We need the large gear that turns the hollow roll shaft in a robot's forearm. Let z = 0 be its rear face, with z forward.

- Pinion: module 2, 41 teeth, 20°, centre distance 155, teeth from z = −1 to 18; 700 N peak tooth force.
- Shaft: 60 across, key 10 × 6 × 16 centred at z = 22, standing 3 out of the shaft.
- Bearing 60 × 85 × 13 starts at z = 47. The gear locates its inner ring, which is 67.5 across at the face; the seal reaches from there to 78, set back 0.5 from the face.
- A fixed retainer, bore 79, covers z = 43 to 47. Its four M6 screws stand on a 150 circle, 90° apart, and must be driven from behind with this gear already on the shaft.
- Another gear turns 5 mm behind z = 0. This gear goes in through a 244 bore.

It runs in grease. Yearly need: 200.

Centre distance and pinion give 114 teeth, 232 across the tips, so the gear goes in through the 244 bore with 6 mm to spare all round. The rim is 17 wide, which the pinion overlaps by 1 mm at each side.

The hub runs forward to the bearing and so sets the gear's place on the shaft. It is 84 across up to z = 40, which stays 3 mm short of the retainer. From there it is 73 across, passes through the retainer's 79 bore, and meets the inner ring. Its end reaches over the seal, but stays clear of it by the 0.5 mm that the seal is set back.

The retainer's screws lie behind the gear's disc. Eight 25 mm holes on the same 150 circle let a 10 mm screw head and its key through. As the holes are 45° apart and the screws 90°, one position of the gear opens all four.

The gear is turned, broached and hobbed from 16MnCr5, case-hardened for its flanks, and ground in the bore for a press fit on the shaft.

The part in FreeCAD (millimetres):

```python
"""Roll gear."""

import math
import FreeCAD as App
import Part
from FreeCAD import Vector


def polar(radius, angle):
    return radius * math.cos(math.radians(angle)), radius * math.sin(math.radians(angle))


def ring(count, circle):
    """Places on a bolt circle, half a step off the axes."""
    return [polar(circle / 2, 180 / count + 360 * k / count) for k in range(count)]


def spun(profile):
    """(radius, height) corners revolved about z."""
    points = [Vector(r, 0, z) for r, z in profile]
    face = Part.Face(Part.makePolygon(points + points[:1]))
    return face.revolve(Vector(0, 0, 0), Vector(0, 0, 1), 360)


def keyway_top(key, d):
    wide, high, long, sunk = key
    return d / 2 - sunk + high + 0.3


def keyway(key, d, z0, z1):
    """The keyway in a hub along z, on its +x side."""
    wide = key[0]
    return Part.makeBox(keyway_top(key, d), wide, z1 - z0, Vector(0, -wide / 2, z0))


LOW_KEY = (10, 6, 16, 3)  # wide, high, long, sunk: DIN 6885
SHAFT_GEAR = (2, 114)  # module, teeth
BACKLASH = 0.1
OUTER_BEARING = (60, 85, 13)


def broken(profile, size=0.5):
    """A turned profile with its outside corners chamfered."""
    turn = lambda a, b, c: (b[0] - a[0]) * (c[1] - b[1]) - (b[1] - a[1]) * (c[0] - b[0])
    corners = list(zip(profile[-1:] + profile[:-1], profile, profile[1:] + profile[:1]))
    out = []
    for a, b, c in corners:
        back, ahead = math.dist(a, b), math.dist(b, c)
        if turn(a, b, c) > 0:
            out += [(b[0] + (p[0] - b[0]) * size / run, b[1] + (p[1] - b[1]) * size / run) for p, run in ((a, back), (c, ahead))]
        else:
            out.append(b)
    return out


def half_tooth(module, teeth, radius, backlash):
    """Half the angle of a 20 degree involute tooth at that radius."""
    involute = lambda a: math.tan(a) - a
    base = module * teeth / 2 * math.cos(math.radians(20))
    return (math.pi * module / 2 - backlash) / (module * teeth) + involute(math.radians(20)) - involute(math.acos(min(1, base / radius)))


def toothed(gear, z0, z1, backlash=BACKLASH, heights=(-1.25, -0.1, 1.02)):
    """A prism with all teeth, a little higher than the tip circle; the first tooth stands on +x."""
    module, teeth = gear
    radii = [module * (teeth / 2 + h) for h in heights]
    flank = [(r, math.degrees(half_tooth(module, teeth, r, backlash))) for r in radii]
    flanks = [
        [Vector(*polar(r, 360 * k / teeth + side * a), z0) for r, a in flank[::-side]]
        for k in range(teeth) for side in (-1, 1)
    ]
    edges = []
    for points, following in zip(flanks, flanks[1:] + flanks[:1]):
        edges.append(Part.Arc(*points).toShape())
        edges.append(Part.LineSegment(points[-1], following[0]).toShape())
    return Part.Face(Part.Wire(edges)).extrude(Vector(0, 0, z1 - z0))


def tip(gear):
    module, teeth = gear
    return module * (teeth + 2)


bore = OUTER_BEARING[0]
web, shoulder, top = 17, 40, 47  # heights of the steps

wheel_profile = broken([
    (bore / 2, 0),
    (tip(SHAFT_GEAR) / 2, 0),
    (tip(SHAFT_GEAR) / 2, web),
    (84 / 2, web),
    (84 / 2, shoulder),
    (73 / 2, shoulder),
    (73 / 2, top),
    (bore / 2, top),
])

# The seam of the turned blank lies in a tooth gap and in the keyway
part = spun(wheel_profile)
part.rotate(Vector(0, 0, 0), Vector(0, 0, 1), 180 / SHAFT_GEAR[1])

part = part.common(toothed(SHAFT_GEAR, -1, top + 1))
part = part.cut(keyway(LOW_KEY, bore, -1, top + 1))

web_holes = [Part.makeCylinder(25 / 2, web + 2, Vector(x, y, -1)) for x, y in ring(8, 150)]
part = part.cut(web_holes)

result = part
Part.show(result)
```
